One pawl locks a glass lifter's tilt both upright and flat. It hangs on a 16 mm shaft between fork cheeks 60 mm apart, and a lever on the shaft must turn it.

Positions are (back, up) in mm from the shaft.
- Upright: the hub block's ledge, about 7 mm deep, is at (-19, -67), square to the line to the shaft. It pushes with 8 kN.
- Flat: a nut of 58 mm diameter stands with its axis upright at +22. A groove, 46 mm at its root, runs round it from -61.4 to -53.4. The rim above the groove pulls down with 6 kN.
- It must latch by itself at both ends. A spring on the shaft pulls it shut. On the way to upright, the block's nose, which carries the ledge, comes down from behind and pushes the pawl aside; the nose's tip runs on a 102 mm radius about the tilt hinge at (74, -99).
- When shut, it should rest on the arm tube, whose back face is at +1, from +19 upward.
- Opening ends after 23° at a plate edge at (-36, -16).
- Greasy and dusty; 200 a year.

Both locks go into one lower end: a flat sole 7 mm long for the ledge, and behind it a lip that reaches 5 mm under the nut's rim. Between them runs a ramp, so the nut pushes the pawl aside and the lip drops in behind it.

The body is 50 mm wide, which spreads 8 kN on the sole to about 25 MPa. A throat above the lip makes room for the rim and leaves 10.5 mm of steel in front. Hooked with 6 kN, that leg sees about 70 MPa from pull and bending.

A tail at the top lies on the arm tube and sets the shut position. An M12 thread in the front takes a bolt whose head meets the plate edge and ends the opening. A 6 mm cross hole pins the pawl to its shaft.

C45 is milled from a sawn block and hardened at sole, ramp and lip, where it rubs; zinc keeps off the rust.

CAD program (build123d, mm):

```python
"""Pawl."""

import math
from build123d import *

RIGHT = (1, 0, 0)
ON = (Align.CENTER, Align.CENTER, Align.MIN)


def sin(degrees):
    return math.sin(math.radians(degrees))


def cos(degrees):
    return math.cos(math.radians(degrees))


TUBE = 60
FACE = TUBE / 2
PLATE_Y = 16
PLATE_SEAT = 0.7
JOURNAL = 45
MAIN_BUSH = (JOURNAL, 50, 26, 58)  # bore, outside, length, flange
LATCH_BUSH = (16, 18, 12, 24)
MAIN_FLANGE_T = (MAIN_BUSH[1] - JOURNAL) / 2
BLOCK_DEPTH = 70
BLOCK_BACK = PLATE_Y + PLATE_SEAT - MAIN_FLANGE_T
BLOCK_FRONT = BLOCK_BACK - BLOCK_DEPTH
END_FLOAT = 0.3
NUT_Y = BLOCK_FRONT - MAIN_FLANGE_T - END_FLOAT
NUT_GROOVE = (11, 19)
HINGE_Y = -32
HINGE_Z = 52
ARM_Y = -135
LATCH_Y, LATCH_Z, LATCH_D = -106, 151, LATCH_BUSH[0]  # inboard of the lip, so that the load draws the pawl shut
PAWL_W = 50
PAWL_FRONT = -19
PAWL_BACK = 16
PAWL_TOP = 14
PAWL_PIN = 6
PAWL_BOLT_Z = -21
PAWL_HEEL, PAWL_SOLE, SOLE_LEAN, PAWL_PLAY = (-16, -68), 7, 16, 0.1
SOLE_WAY = Vector(-cos(SOLE_LEAN), sin(SOLE_LEAN))
PAWL_LIP, PAWL_LAND = (-1.8, HINGE_Z + HINGE_Y - NUT_Y + NUT_GROOVE[1] - LATCH_Z - 2 * PAWL_PLAY), 2
PAWL_THROAT, PAWL_ROOT_R, PAWL_NECK, MILLED_R = (-8.5, -30), 1, (-4, -24), 11
PAWL_TAIL, PAWL_TAIL_W, PAWL_TAIL_ROOT = (ARM_Y + FACE - LATCH_Y, 40), 10, 9  # shut, its tail lies on the back of the arm


def drilled(blank, holes):
    """The blank with its holes: each is (mouth, direction, diameter, depth, tapped), and the diameter of its countersink if it has one."""
    with BuildPart() as piece:
        add(blank)
        for mouth, way, d, depth, _, *sinks in holes:
            with Locations(Plane(mouth, z_dir=way)):
                Cylinder(d / 2, depth, align=ON, mode=Mode.SUBTRACT)
                for sink in sinks:
                    Cone(sink / 2, d / 2, (sink - d) / 2, align=ON, mode=Mode.SUBTRACT)
    return piece.part


PAWL_HOLES = [((PAWL_FRONT, 0, 0), RIGHT, PAWL_PIN, PAWL_BACK - PAWL_FRONT + 1, False), ((PAWL_FRONT, PAWL_BOLT_Z, 0), RIGHT, 12, PAWL_BACK - PAWL_FRONT - 6, True)]


def pawl_outline():
    """The pawl from the side, without its throat. Upright, its sole stands on the ledge; on the way to flat, the spindle nut runs up the ramp from heel to lip."""
    (pad_y, pad_z), (lip_y, lip_z) = PAWL_TAIL, PAWL_LIP
    brow, knee, hip, root = (PAWL_FRONT, PAWL_TOP), (PAWL_FRONT, PAWL_THROAT[1] - 10), (PAWL_BACK, -9), (PAWL_TAIL_ROOT, PAWL_TOP)
    with BuildSketch() as outline:
        Polygon(brow, knee, Vector(PAWL_HEEL) + SOLE_WAY * PAWL_SOLE, PAWL_HEEL, (lip_y, lip_z - PAWL_LAND), PAWL_LIP, PAWL_NECK, hip,
                (pad_y + PAWL_TAIL_W, pad_z + 8), (pad_y, pad_z + 8), PAWL_TAIL, root, align=None)
        fillet([outline.vertices().sort_by_distance(corner)[0] for corner in (brow, knee, PAWL_NECK, hip, root)], MILLED_R)
    return outline.sketch


with BuildPart() as pawl:
    extrude(pawl_outline(), amount=PAWL_W / 2, both=True)
    with BuildSketch():  # the throat leaves the lip that hooks the spindle nut, and reaches past the sweep of the block's nose
        with Locations((PAWL_THROAT[0], PAWL_LIP[1])):
            RectangleRounded(PAWL_BACK, PAWL_THROAT[1] - PAWL_LIP[1], PAWL_ROOT_R, align=Align.MIN)
    extrude(amount=PAWL_W / 2, both=True, mode=Mode.SUBTRACT)
    Hole(LATCH_D / 2)

result = drilled(pawl.part, PAWL_HOLES)
```
